Inside a robot's elbow, a 400 W servo drives a toothed belt, and I need the plate that holds this motor to the casting and lets the belt be tensioned. Take the motor's axis as datum, u pointing away from the driven pulley, v up. The pulleys are nominally 104.2 mm apart.

The motor has a 60 mm square flange, a 50 mm pilot 3 mm high and four 4.5 mm holes on a 70 mm circle at 45°. It weighs 1.6 kg and hangs through a window in the casting wall, 68 mm wide, from v = −43 to 33. The wall can be tapped round the window; its milled land reaches at most 36 mm sideways, 52 up and 59 down. Two cables, 6 and 5 mm thick, pass the wall at (14, −49) and (21, −45).

Belt load is 150 N from torque, about 300 N with tension. It's dry in there. 400 a year.

A flat plate does it, laser-cut from 4 mm mild steel and zinc-plated. At 4 mm the motor's 3 mm pilot disappears inside its 50.2 mm hole, and there is enough metal to tap M4 for the motor's screws.

Three slots for M5 screws run along the line between the pulleys, at (12, 42), (−16, 42) and (−12, −49), all above or below the window. Each gives ±2 mm of travel, to lay the belt on slack and then pull it tight. With an assumed 5 kN on each screw and friction of 0.15, they hold 3 × 5 × 0.15 = 2.2 kN against the belt's 0.3 kN.

The outline is 68 × 107 mm. At the bottom it narrows to a single ear on the side of the driven pulley, which leaves the other corner open for the two cables.

The model, in CadQuery:

```python
"""J4 motor plate."""

import cadquery as cq

CLEAR = {3: 3.4, 4: 4.5, 5: 5.5, 6: 6.6, 8: 9.0, 10: 11.0, 12: 13.5, 16: 18.0}
SERVO_400_PILOT = 50
SERVO_400_BOLT_CIRCLE = 70
SERVO_400_BOLT = 4
SERVO_400_BOLTS = 4
PLATE_THICKNESS = 4
J4_PLATE = [(26, -27), (26, 27), (12, 42), (-16, 42), (-26, 27), (-26, -27), (-12, -49)]
CORNER_RADIUS = 8
J4_SLOTS, SLOT_TRAVEL = [(12, 42), (-16, 42), (-12, -49)], 4

result = (
    cq.Workplane("XY")
    .polyline(J4_PLATE)
    .close()
    .offset2D(CORNER_RADIUS, "arc")
    .extrude(PLATE_THICKNESS)
    .faces(">Z")
    .workplane(origin=(0, 0, 0))
    .hole(SERVO_400_PILOT + 0.2)
    .pushPoints(J4_SLOTS)
    .slot2D(SLOT_TRAVEL + CLEAR[5], CLEAR[5])
    .cutThruAll()
    .polarArray(SERVO_400_BOLT_CIRCLE / 2, 45, 360, SERVO_400_BOLTS)
    .hole(SERVO_400_BOLT)
)
```
